We need a wiper that strips oil from one face of a slow stainless disk and drops it into a trough. A second one works on the other face.

It lies at 45° to the disk on two M4 standoffs, 68 mm apart and 10 mm across, under 12 mm washers. Measured in the plane of the standoffs' faces, the disk's middle plane is 43.5 mm from the line through the screws. The disk is 3.2 mm thick. Along the wiping line, from midway between the screws, contact is needed from 29 mm on the rim's side to 46 mm on the axle's side. The trough's opposite wall is 25.5 mm below the screws in the same plane.

It must follow a disk that isn't quite true, and be adjustable for wear. The motor starts with 2 N m and the wipers act at a radius of about 0.2 m, sometimes dry. Coolant reaches 75 °C. Make 1,000 a year.

The blade is its own spring. It is routed from acetal copolymer sheet, which takes hot coolant with little swelling, so there is no pivot to clog.

Its edge is 43 mm from the screws, just short of the disk's middle plane. The disk pushes it 1.7 mm square to the blade. At 1.5 mm thick and 38 mm free, the stiffness is 3.8 N/mm, which puts about 9 N on the disk. Two dry blades then drag 2 × 9 × 0.3 × 0.2 = 1.1 N m. A 2 mm sheet would drag 2.6 N m, and the motor couldn't start.

The 92 mm length runs 46 mm each way, 17 mm past the rim and just to the axle's end of the needed contact, with nothing to spare there. Below the screws, 10 mm of blade carries the drip over the trough, with corners rounded to 5 mm.

Two slots 5 mm wide allow 3 mm of setting each way, or 2.1 mm across the disk. Their extra width lets a hot blade grow.

CAD program (FreeCAD, mm):

```python
"""Wiper."""

import FreeCAD as App
import Part
from FreeCAD import Vector

WIPER_L, WIPER_W, WIPER_T, WIPER_R = 92, 53, 1.5, 5
WIPER_PITCH = 68
WIPER_EDGE = 10
WIPER_SET, WIPER_SLOT = 3, 5  # slots under the washers centre the pair on the disk, take up wear and let a hot wiper grow


def slot(y):
    """A slot along x, centred on x = 0 at the given y."""
    r = WIPER_SLOT / 2
    a, b = Vector(-WIPER_SET, y - r, 0), Vector(WIPER_SET, y - r, 0)
    c, d = Vector(WIPER_SET, y + r, 0), Vector(-WIPER_SET, y + r, 0)
    wire = Part.Wire([
        Part.LineSegment(a, b).toShape(),
        Part.Arc(b, Vector(WIPER_SET + r, y, 0), c).toShape(),
        Part.LineSegment(c, d).toShape(),
        Part.Arc(d, Vector(-WIPER_SET - r, y, 0), a).toShape(),
    ])
    return Part.Face(wire).extrude(Vector(0, 0, WIPER_T))


wiper = Part.makeBox(WIPER_W, WIPER_L, WIPER_T, Vector(-WIPER_EDGE, -WIPER_L / 2, 0))
corners = [
    e for e in wiper.Edges
    if abs(e.CenterOfMass.x + WIPER_EDGE) < 0.01 and abs(e.CenterOfMass.z - WIPER_T / 2) < 0.01
]
wiper = wiper.makeFillet(WIPER_R, corners)
for y in (-WIPER_PITCH / 2, WIPER_PITCH / 2):
    wiper = wiper.cut(slot(y))

result = wiper
Part.show(result)
```
